The rear of a mobile robot's chassis needs a cover between its two casters, 30 a year; the front wants the same outside form with other openings, another 30. It fixes to a flat steel rim by three M4 screws, 150 mm apart and 223 mm above the floor. Measured out from that rim, two ultrasonic sensors of 16 mm, 71 mm each side of the middle and 152 mm high, end at 47 mm and must see out. Below about 140 mm the swinging casters come to about 133 mm from the middle at the rim, and closer behind it. A light strip, 350 mm long, lies against the cover from 195 to 215 mm high, and needs a ledge below it to shine on. A box overhead ends 95 mm out. The cover takes only knocks and wiping.

Sixty shells a year of one outside form do not pay for a mould, but they do pay for a vacuum-forming plug. So front and rear are formed on the same plug from 3 mm ABS, and only the router's cuts differ. Forming asks for draft, here 7°, and rounded edges of 6 mm.

The shape follows what surrounds it. The chin is 228 mm wide over its rim, 19 mm clear of the casters, and the shoulders widen to 430 mm above them. The front bulges to 65 mm. A sunk panel brings the wall in to 51 mm inside, 4 mm from the sensors, which look out through two round holes of 20 mm, 71 mm from the middle and 152 mm high. A sensor is 16 mm across, so behind a slot 10 mm wide, 3 mm of its face on each side would look at the wall, which throws its sound back. The round hole leaves 2 mm free all round the face, and the panel's flat floor just holds it.

Above the shoulder, at 189 mm, a flat flange carries the light strip and the screws. Its holes are 5.5 mm for M4, so the plastic can move with warmth. The shoulder is the strip's ledge.

CAD program (FreeCAD, mm):

```python
"""Tail cover, formed on the same plug as the front cover.

x runs across from the middle, y is the height above the floor, and z runs out from the steel rim.
"""

import math
import FreeCAD as App
import Part
from FreeCAD import Vector

DECK_RIM_Z = 232
SHELL, DRAFT, RIM, EDGE_R = 3, 7, 3, 6
SKIRT_Z0, SHOULDER_Z, SKIRT_Z1, FLANGE_Z, COVER_SCREW_Z = 63, 145, 189, DECK_RIM_Z, 223
NOSE = dict(half=212, chin=111, flare=117, arch=40, depth=65, crown=520, flange=180, screws=(-150, 0, 150))
RECESS_Z, RECESS_HALF, RECESS_FLOOR, RECESS_SLOPE = (88, 169), (61, 88), 54, 15
SONAR_AT, SONAR_HOLE = (71, 152), 20  # clears the whole face of a 16 mm sensor
CLEAR = {3: 3.4, 4: 4.5, 5: 5.5, 6: 6.6, 8: 9, 10: 11}  # clearance holes
SIDES = (1, -1)
UP = Vector(0, 0, 1)


def drill(shape, places, d, depth):
    """Holes up the z from each place."""
    return shape.cut([Part.makeCylinder(d / 2, depth, place) for place in places])


def polygon(corners, grow=0, z=0):
    """A closed wire at height z, from anticlockwise corners (x, y, radius), offset outwards by grow."""
    points = [Vector(x, y, z) for x, y, _ in corners]
    arcs = []
    for i, point in enumerate(points):
        u = (point - points[i - 1]).normalize()
        v = (points[(i + 1) % len(points)] - point).normalize()
        turn = math.atan2(u.x * v.y - u.y * v.x, u.dot(v))
        corner = point + Vector(u.y + v.y, -u.x - v.x, 0) * (grow / (1 + u.dot(v)))
        radius = corners[i][2] + math.copysign(grow, grow * turn)
        setback = radius * math.tan(abs(turn) / 2)
        middle = corner + (v - u).normalize() * (radius / math.cos(turn / 2) - radius)
        arcs.append((corner - u * setback, middle, corner + v * setback))
    edges = []
    for i, (start, middle, end) in enumerate(arcs):
        edges.append(Part.LineSegment(arcs[i - 1][2], start).toShape())
        edges.append(Part.Arc(start, middle, end).toShape())
    return Part.Wire(edges)


def both_sides(corners):
    """An outline that is symmetric about y, from its right half."""
    return [*corners, *[(-x, y, r) for x, y, r in reversed(corners)]]


def tapered(corners, grow, z, height, taper):
    """A solid that narrows upwards by the taper angle."""
    top = grow - height * math.tan(math.radians(taper))
    return Part.makeLoft([polygon(corners, grow, z), polygon(corners, top, z + height)], True, True)


def skirt_outline(size):
    """A skirt seen square on: wide shoulders, and a chin between the arches of two casters."""
    return both_sides([
        (size["chin"], SKIRT_Z0, 17),
        (size["flare"], SHOULDER_Z, size["arch"]),
        (size["half"], SHOULDER_Z, 17),
        (size["half"], SKIRT_Z1, 17),
    ])


def skirt_form(size, wall):
    """A skirt's solid shape, wall under its outer face: drafted sides, a crowned front, and the sunk panel."""
    front, reach, crown = size["depth"] - wall, size["half"] + 5, size["crown"] - wall
    back = front - crown + math.sqrt(crown**2 - reach**2)
    form = tapered(skirt_outline(size), -wall / math.cos(math.radians(DRAFT)), 0, size["depth"] + 1, DRAFT)

    left, right = Vector(-reach, 0, back), Vector(reach, 0, back)
    arc = Part.Arc(left, Vector(0, 0, front), right).toShape()
    sides = Part.makePolygon([right, Vector(reach, 0, -1), Vector(-reach, 0, -1), left])
    profile = Part.Face(Part.Wire([arc, *sides.Edges]))
    form = form.common(profile.extrude(Vector(0, FLANGE_Z, 0))).removeSplitter()
    face = max(form.Faces, key=lambda f: f.CenterOfMass.z)
    form = form.makeFillet(EDGE_R - wall, face.Edges)

    recess = both_sides([(x, y, 8) for x, y in zip(RECESS_HALF, RECESS_Z)])
    grow = wall * math.tan(math.radians(45 - RECESS_SLOPE / 2))
    form = form.cut(tapered(recess, grow, RECESS_FLOOR - wall, size["depth"] - RECESS_FLOOR + 1, -RECESS_SLOPE))
    if not wall:  # the sheet rounds the plug's edge
        face = [f for f in form.Faces if len(f.Wires) > 1][0]
        inner = [w for w in face.Wires if not w.isSame(face.OuterWire)][0]
        form = form.makeFillet(SHELL + 1, inner.Edges)
    return form


def skirt_trim(size):
    """The trimmed edge: a narrow rim, and the flange that is screwed to the chassis."""
    rim = Part.Face(polygon(skirt_outline(size), RIM)).extrude(UP * SHELL)
    corners = both_sides([(size["flange"], SKIRT_Z1 - 10, 6), (size["flange"], FLANGE_Z, 6)])
    flange = Part.Face(polygon(corners)).extrude(UP * SHELL)
    trim = rim.fuse(flange).removeSplitter()
    edges = [
        e for e in trim.Edges
        if abs(abs(e.CenterOfMass.x) - size["flange"]) < 0.01
        and abs(e.CenterOfMass.y - SKIRT_Z1 - RIM) < 0.01
        and e.BoundBox.ZLength > SHELL / 2
    ]
    return trim.makeFillet(6, edges)


size = NOSE

part = skirt_trim(size).fuse(skirt_form(size, 0)).removeSplitter()
part = part.cut(skirt_form(size, SHELL))
part = drill(part, [Vector(k * SONAR_AT[0], SONAR_AT[1], 0) for k in SIDES], SONAR_HOLE, size["depth"])
part = drill(part, [Vector(x, COVER_SCREW_Z, 0) for x in size["screws"]], CLEAR[5], SHELL)  # oversize, so that the plastic can move

result = part.removeSplitter()
Part.show(result)
```
